Three wheels of a pool cleaner, two at the rear and one at the nose, each need a centre that joins a soft tyre to two ball bearings, so 18,000 are wanted a year. The bearings are 16 mm outside and 5 mm wide, with their outer faces 17 mm apart on an 8 mm sleeve; the tyre has a 21.6 mm bore, 14 mm long, with a 23.2 mm recess beyond one end, and must be replaceable. Underwater loads are slight at about 100 rpm, but the dry cleaner may be set down on one wheel with 28 N.

The tyre must go on and off without glue, so it is held between a 27 mm flange and a barb. The barb stands only 0.4 mm proud of the 22 mm body, enough to catch in the tyre's recess and low enough for the soft bore to pass. The bearings go in last and back the wall up behind the barb.

That body leaves 3 mm of wall round each bearing, ample for 28 N. Between the seats the bore drops to 14.2 mm. The bearings are pressed in flush with the hub's ends, which sets their outer faces 17 mm apart; the two shoulders lie 0.1 mm deeper, and only stop a bearing that is pushed too far.

Acetal is stable in water and slightly springy, which suits both the press fit and the barb. It is injection moulded, but the 15.94 mm seats need closer size and alignment than the moulding gives, so they are bored afterwards, each 5.1 mm deep.

The part in FreeCAD (millimetres):

```python
"""Hub. Its tyre or wheel lies between the flange and a barb; the bearings, pressed in last, back the barb up."""

import FreeCAD as App
import Part
from FreeCAD import Vector

BEARING_D = 16
BEARING_W = 5
HUB_D, HUB_L, HUB_FLANGE_D, HUB_FLANGE_T = 22, 17, 27, 1.5
HUB_BARB, HUB_SEAT_D, HUB_SEAT_L, HUB_BORE = 0.4, BEARING_D - 0.06, BEARING_W + 0.1, 14.2


def section(points):
    """The half section (radius, z) of a round form on the upright axis."""
    corners = [Vector(x, 0, z) for x, z in points]
    return Part.Face(Part.makePolygon(corners + corners[:1]))


def bearing_seats(seat_d):
    """The corners of a hub's bore, from the flange's end down."""
    seat, lead = seat_d / 2, HUB_SEAT_D / 2 + 0.3
    return [(lead, HUB_L), (seat, HUB_L - lead + seat), (seat, HUB_L - HUB_SEAT_L), (HUB_BORE / 2, HUB_L - HUB_SEAT_L),
            (HUB_BORE / 2, HUB_SEAT_L), (seat, HUB_SEAT_L), (seat, lead - seat), (lead, 0)]


seat_d = HUB_SEAT_D

r, flange = HUB_D / 2, HUB_L - HUB_FLANGE_T
hub = section([(r - 0.5, 0), (r + HUB_BARB, 1.2), (r + HUB_BARB, HUB_FLANGE_T - 0.1), (r, HUB_FLANGE_T - 0.05), (r, flange), (HUB_FLANGE_D / 2, flange + 0.2),
               (HUB_FLANGE_D / 2, HUB_L), *bearing_seats(seat_d)]).revolve(Vector(0, 0, 0), Vector(0, 0, 1), 360)

# the flange's outer rim
rim = [e for e in hub.Edges if isinstance(e.Curve, Part.Circle)
       and abs(e.Curve.Radius - HUB_FLANGE_D / 2) < 1e-4 and abs(e.Curve.Center.z - HUB_L) < 1e-4]
hub = hub.makeFillet(0.5, rim)

result = hub
Part.show(result)
```
